- Hinges a spray boom to a drone, so the boom can swing level by hand or when it hits something.
- Datum: where the upright hinge axis meets the boom's axis.
- Boom: 16 mm tube starting 25 mm out, rising 7° outward.
- Hinge: M5 bolt, and two level friction washers, 15 mm across, whose faces are 10 mm apart and squeezed with 650 N.
- The washers are 1.2 mm thick. Beyond them, above and below, lie two fixed level discs, 34 mm across and centred on the hinge axis, which the boom must clear as it swings.
- Behind the hinge stands a curved wall of 10.4 mm inside radius. Its flanks stop the boom at 60° each way, and are placed to meet a body 10 mm either side of the boom's axis.
- Boom and nozzle bend the joint with 1.5 N m in a hard landing.
- Spray runs over it; 240 a year.

The friction faces must be level while the boom rises 7 degrees, so the angle has to be built into this piece. I turn it round about the boom's axis from 20 mm 6061-T6 bar, then mill two flats tilted by 7 degrees. The pivot hole is tilted with them.

The tongue between the flats is 10 mm thick. Beside the 5.1 mm hole it has a section modulus of about 222 mm³, so 1.5 N m gives only 7 MPa; the washers set its thickness, not strength. Fillets of 3 mm lead into the full diameter.

The rear end is a 10 mm radius ball, which turns inside the wall with 0.4 mm to spare. The 20 mm body meets the stops at 60 degrees. At the other end a 16.1 mm socket takes 30 mm of tube, with a 0.05 mm gap a side for adhesive and a small chamfer at its mouth.

The part in FreeCAD (millimetres):

```python
"""Boom knuckle."""

import math

import FreeCAD as App
import Part
from FreeCAD import Vector

BOOM_RISE = 7
BOOM_D = 16
BOOM_START = 25
SWING_BORE = 5.1
KNUCKLE_D, KNUCKLE_T, KNUCKLE_FLAT, KNUCKLE_END, KNUCKLE_FILLET = 20, 10, 21.5, 55, 3
O = Vector(0, 0, 0)
X = Vector(1, 0, 0)
Y = Vector(0, 1, 0)
Z = Vector(0, 0, 1)


def rod(at, way, d, length):
    return Part.makeCylinder(d / 2, length, at, way)


KNUCKLE_WAY = App.Rotation(Y, BOOM_RISE).multVec(Z)  # plumb, once the boom rises


def knuckle_flats():
    """What is milled off above and below the tongue."""
    flats = []
    for s in (-1, 1):
        middle = s * (KNUCKLE_T / 2 + 10)
        block = Part.makeBox(50, 2 * KNUCKLE_D, 20, Vector(KNUCKLE_FLAT - 50, -KNUCKLE_D, middle - 10))
        # the edges that run along y
        corners = [e for e in block.Edges if abs(e.CenterOfMass.y) < 1e-6]
        block = block.makeFillet(KNUCKLE_FILLET, corners)
        flats.append(block.rotated(O, Y, BOOM_RISE))
    return flats


r = KNUCKLE_D / 2
nose = Part.Arc(
    Vector(0, 0, r),
    Vector(-r * math.sqrt(0.5), 0, r * math.sqrt(0.5)),
    Vector(-r, 0, 0),
).toShape()
outline = Part.makePolygon([
    Vector(-r, 0, 0),
    Vector(BOOM_START, 0, 0),
    Vector(BOOM_START, 0, BOOM_D / 2 + 0.05),
    Vector(KNUCKLE_END - 0.4, 0, BOOM_D / 2 + 0.05),
    Vector(KNUCKLE_END, 0, BOOM_D / 2 + 0.45),
    Vector(KNUCKLE_END, 0, r),
    Vector(0, 0, r),
])
profile = Part.Face(Part.Wire([nose] + outline.Edges))
knuckle = profile.revolve(O, X, 360)
for flat in knuckle_flats():
    knuckle = knuckle.cut(flat)
knuckle = knuckle.cut(rod(KNUCKLE_WAY * -KNUCKLE_D, KNUCKLE_WAY, SWING_BORE, 2 * KNUCKLE_D))

result = knuckle.removeSplitter()
Part.show(result)
```
